Between the motor's pinion and the camera's wheel in a toy drone, a loose gear has to bridge the distance; 200,000 are made a year. It turns on a fixed 3.0 mm ABS pin, between a collar and a 4.2 mm screw head 1.45 mm further out. The plate that carries the pin lies 0.1 mm behind the collar's face. Both mates are acetal, module 0.5, 20°, with a profile shift of +0.25: the wheel has 20 teeth at 10.5 mm centres, the pinion 12 teeth at 8.5 mm on the opposite side, and their teeth lie from 0.05 to 1.15 mm outward of the collar's face. Each mesh carries up to 1.6 N, at well under 60 rpm and with no oil after assembly.

Both centre distances give the same answer: 22 teeth. A profile shift of −0.25 cancels that of the mates, so the standard centres hold. Each flank is thinned for a backlash of 0.08 mm in the mesh, which lets small moulded gears run without binding.

The material is nylon (PA6), because both mates are acetal and like plastics wear each other faster. The teeth are 1.1 mm wide, and 1.6 N stresses their roots with at most 20 MPa, which nylon bears.

The 3.1 mm bore leaves 0.1 mm of play on the pin. The hub is 4.8 mm across and 1.3 mm long, slightly longer than the teeth, which gives it a little more bearing on the pin. It floats by 0.15 mm. Three gates on the flat web between hub and teeth fill the rim evenly and keep their stubs out of the meshes. They are on the outward face, where the hub stands 0.2 mm proud, because stubs on the other face could scrape the plate.

CAD program (build123d, mm):

```python
"""Tilt idler. Runs on its pin between a collar and the washer head of a screw."""

import math
from build123d import *

WALL = 0.9
TRUNNION_D = 3.0
PIVOT_PLAY = 0.1
MODULE = 0.5
IDLER_TEETH = 22
BACKLASH = 0.08
SHIFT = 0.25
GEAR_T = 1.1
TRAIN_ANGLE = -15
IDLER_L = 1.3
STANDING = (Align.CENTER, Align.CENTER, Align.MIN)


def tan(degrees):
    return math.tan(math.radians(degrees))


def polar(r, degrees, centre=(0, 0)):
    return centre[0] + r * math.cos(math.radians(degrees)), centre[1] + r * math.sin(math.radians(degrees))


def gear(teeth, shift, phase, face):
    """An involute spur gear of 20 degrees, with a tooth at the angle phase."""
    pitch = MODULE * teeth / 2
    base, tip, root = pitch * math.cos(math.radians(20)), pitch + MODULE * (1 + shift), pitch - MODULE * (1.25 - shift)

    def involute(r):
        a = math.acos(min(base / r, 1))
        return math.tan(a) - a

    def half(r):
        return math.degrees((MODULE * (math.pi / 2 + 2 * shift * tan(20)) - BACKLASH / 2) / (2 * pitch) + involute(pitch) - involute(r))

    radii = [root, (max(base, root) + pitch) / 2, (pitch + tip) / 2 - 0.1, tip]
    with BuildPart() as wheel:
        with BuildSketch():
            with BuildLine():
                for k in range(teeth):
                    at = phase + 360 * k / teeth
                    Spline([polar(r, at - half(r)) for r in radii])
                    Line(polar(tip, at - half(tip)), polar(tip, at + half(tip)))
                    Spline([polar(r, at + half(r)) for r in radii[::-1]])
                    Line(polar(root, at + half(root)), polar(root, at + 360 / teeth - half(root)))
            make_face()
        extrude(amount=face)
    return wheel.part


with BuildPart() as idler:
    add(gear(IDLER_TEETH, -SHIFT, TRAIN_ANGLE + 180 / IDLER_TEETH, GEAR_T))
    Cylinder(TRUNNION_D / 2 + WALL, IDLER_L, align=STANDING)
    Hole((TRUNNION_D + PIVOT_PLAY) / 2)

result = idler.part
```
